- Purpose: keep the floor of a cargo robot's battery bay from racking when the robot turns on the spot. Two braces share the work, one each side of the centre line.
- The bay is closed by two parallel cross tubes, 20 mm square, their facing sides 253 mm apart. Datum: the rear one's forward face, on the centre line.
- Lengthwise tubes bound the room at 190 mm either side of the centre line.
- Nothing may stand above or below the cross tubes: boxes lie on top, and the ground clearance is below.
- Load: 740 N of shear across the bay, in either direction.
- 400 a year; open to mud.

Shear that changes direction means each brace must push as well as pull, so I use a tube and not a strap.

It starts 15 mm off the centre line at the rear tube and lands 170 mm out at the front one. The slope is then 31.5° and the length 297 mm. The two braces leave about 12 mm between them at the apex, for the torch, and the outer end stays about 11 mm clear of the lengthwise tube.

Each carries 740 / (2 × sin 31.5°) = 708 N. A 15 mm square tube with a 1 mm wall has 53 mm², so that is 13 MPa, far from yield or buckling. The size comes from the joint: 15 mm centred on a 20 mm face leaves 2.5 mm above and below for the weld, and nothing stands proud.

S355 matches the frame. Both ends get the same plain mitre.

CAD program (CadQuery, mm):

```python
"""Bay brace, drawn along its own x: the origin is the middle of its rear end, which stands 15 mm off the centre line on the rear cross tube's forward face.
In the robot it is turned 31.5 degrees from straight ahead; FLOOR_X and SILL_Z are places in the robot."""

import cadquery as cq

CLEARANCE = 300
TUBE = 20
SILL_Z = CLEARANCE + TUBE / 2
FOLD_X = 150
REAR_FOLD_X = FOLD_X - TUBE / 2
FLOOR_X = (-133, REAR_FOLD_X, 250)  # cross tubes between the sills
APEX_Y = 15
BAY_BRACE_Y = 170
RAIL = 15
LIGHT_WALL = 1.0
TUBE_CORNER = 2

# Between the faces of two cross tubes, rolled so that both cuts are plain mitres.
a = cq.Vector(FLOOR_X[0] + TUBE / 2, -APEX_Y, SILL_Z)
b = cq.Vector(FLOOR_X[1] - TUBE / 2, -BAY_BRACE_Y, SILL_Z)
run = b - a
length = run.Length
mitre = RAIL * abs(run.y / run.x)  # shift in x over one tube size in y


def bar(size, corner):
    """A solid square bar with rounded corners, overlong at both ends."""
    return (
        cq.Workplane("YZ", origin=(-2 * RAIL, 0, 0))
        .rect(size, size)
        .extrude(length + 4 * RAIL)
        .edges("|X")
        .fillet(corner)
    )


tube = bar(RAIL, TUBE_CORNER).cut(bar(RAIL - 2 * LIGHT_WALL, TUBE_CORNER - LIGHT_WALL))

between_mitres = (
    cq.Workplane("XY")
    .polyline([(-mitre, -RAIL), (length - mitre, -RAIL), (length + mitre, RAIL), (mitre, RAIL)])
    .close()
    .extrude(RAIL, both=True)
)

result = tube.intersect(between_mitres)
```
